Behind a robot's scrubbing rollers, a squeegee is lifted, lowered and taken out for rinsing. This part stays on the robot and holds it. Heights are from the floor, lengths from the middle.

- The squeegee's carrier has a T-shaped head, 22 mm wide, from 30.5 to 33 mm high, on a 16 mm neck. It slides out to the right by hand.
- An M4 thumb screw stands in the head 168 mm right of the middle. It must lock the squeegee and, once loosened, leave with it.
- On top, at 37 mm, sit three hinge blocks, at 0 and ±96 mm, each on two M4 screws 22 mm apart.
- A suction port stands 54 mm right of the middle: 16 mm passage, two M3 screws 40 mm apart.
- The lift pulls with 150 N at the middle while the outer blocks reach their stops.
- Dirty water; 2,000 a year.

A T-head that slides out endways calls for a C-shaped channel of constant section: an extrusion in 6063-T6, sawn to 352 mm. It is anodised, which resists dirty water and lets the carrier slide.

The channel leaves 0.3 mm round the head at the sides and below. Walls and lips are 2.2 mm thick. The roof is 4 mm, because it takes the hinge blocks' countersunk screws from inside, where their heads must not touch the sliding head.

With 150 N in the middle and the outer blocks held, the moment at the inner screws is 75 × 85 = 6,400 N mm. Less a 9 mm strip for the countersink, the section there has about 760 mm⁴, so the stress is 6,400 × 5.4 / 760 = 45 MPa, which 6063-T6 bears easily.

For the thumb screw a 4.5 mm slot is milled in the roof, open to the right. Its round end stops the squeegee in place.

The part in build123d (millimetres):

```python
"""Squeegee holder."""

from functools import cache
from build123d import *

DRAFT = 1  # degrees, on moulded walls
CLEVIS_PITCH = 22
SQUEEGEE_AT = (-14, 87)
NECK_W, HEAD_W, HEAD_Z = 16, 22, (30.5, 33)  # the carrier's T-head, which slides out of the holder to the right
HOLDER_L, HOLDER_WALL, HOLDER_PLAY, HOLDER_TOP, THUMB_SCREW_X = 352, 2.2, 0.3, 37, -168
GUIDE_RODS = [(SQUEEGEE_AT[0] + x, SQUEEGEE_AT[1]) for x in (-96, 96)]  # each is pinned to the holder, which so tilts with the floor
HOSE_AT = (-68, SQUEEGEE_AT[1])
PORT_PITCH = 40
CLEAR = {3: 3.4, 4: 4.5, 5: 5.5, 6: 6.6}
COUNTERSINK = 9  # for ISO 10642 M4


def polygon(points, radii=0):
    """A sketch through the points, with a radius for each corner or one for all."""
    radii = radii if isinstance(radii, (list, tuple)) else [radii] * len(points)
    with BuildSketch(mode=Mode.PRIVATE) as sketch:
        Polygon(*(points if area(points) > 0 else points[::-1]), align=None)
        for point, radius in zip(points, radii):
            if radius > 0:
                fillet(sketch.vertices().sort_by_distance((*point, 0))[0], radius)
    return sketch.sketch


def area(points):
    return sum(a[0] * b[1] - b[0] * a[1] for a, b in zip(points, [*points[1:], points[0]])) / 2


def both_sides(half):
    """A symmetric outline from its +x half."""
    return [*half, *((-x, y) for x, y in half[::-1])]


def top_view(z):
    """Sketch in x and y; extrudes up."""
    return Plane.XY.offset(z)


def side_view(x):
    """Sketch in y and z; extrudes toward +x."""
    return Plane.YZ.offset(x)


def drafted(sketch, plane, length, degrees=DRAFT):
    """The sketch extruded from the plane, narrowing as it goes (widening if degrees is negative)."""
    with BuildPart(mode=Mode.PRIVATE) as solid:
        extrude(plane * sketch, length, dir=plane.z_dir)
        if degrees:
            sides = [f for f in solid.faces() if abs(f.normal_at().dot(plane.z_dir)) < 0.5]
            draft(sides, plane if length > 0 else Plane(plane.origin, z_dir=-plane.z_dir), degrees)
    return solid.part


def prism(sketch, plane, length):
    return drafted(sketch, plane, length, 0)


def slot(length, width):
    with BuildSketch(mode=Mode.PRIVATE) as sketch:
        SlotOverall(length, width)
    return sketch.sketch


def pair(at, pitch):
    return [(at[0] - pitch / 2, at[1]), (at[0] + pitch / 2, at[1])]


def holes(plane, points, d, reach=4):
    """Cuts through holes, reach to each side of the plane."""
    with Locations(*(plane.location * Pos(*p) for p in points)):
        Cylinder(d / 2, 2 * reach, mode=Mode.SUBTRACT)


def cut(*tools):
    add(list(tools), mode=Mode.SUBTRACT)


SQUEEGEE_CLEVISES = [p for at in (SQUEEGEE_AT, *GUIDE_RODS) for p in pair(at, CLEVIS_PITCH)]
PORT_SCREWS = pair(HOSE_AT, PORT_PITCH)


def from_squeegee(points):
    return [(x - SQUEEGEE_AT[0], y - SQUEEGEE_AT[1]) for x, y in points]


HOLDER_PORT_D = 16


def holder_section():
    inside, lip, shelf = HEAD_W / 2 + HOLDER_PLAY, NECK_W / 2 + HOLDER_PLAY, HEAD_Z[0] - HOLDER_PLAY
    outside, foot = inside + HOLDER_WALL, shelf - HOLDER_WALL
    return polygon(both_sides([(outside, HOLDER_TOP), (outside, foot), (lip, foot), (lip, shelf), (inside, shelf), (inside, HEAD_Z[1])]), 0.5)


def holder_fork():
    """Open to the right; its end stops the carrier's thumb screw."""
    return Pos(THUMB_SCREW_X - 10, 0) * slot(20 + CLEAR[4], CLEAR[4])


@cache
def make_squeegee_holder():
    top, roof = top_view(HOLDER_TOP), HOLDER_TOP - HEAD_Z[1]
    with BuildPart() as holder:
        add(prism(holder_section(), side_view(-HOLDER_L / 2), HOLDER_L))
        cut(prism(holder_fork(), top, -roof))
        holes(top, from_squeegee([HOSE_AT]), HOLDER_PORT_D, roof)
        holes(top, from_squeegee(PORT_SCREWS), 3, roof)
        with Locations(*(Pos(*p, HEAD_Z[1]) * Rot(180, 0, 0) for p in from_squeegee(SQUEEGEE_CLEVISES))):
            CounterSinkHole(CLEAR[4] / 2, COUNTERSINK / 2, roof, 90)
    return holder.part


result = make_squeegee_holder()
```
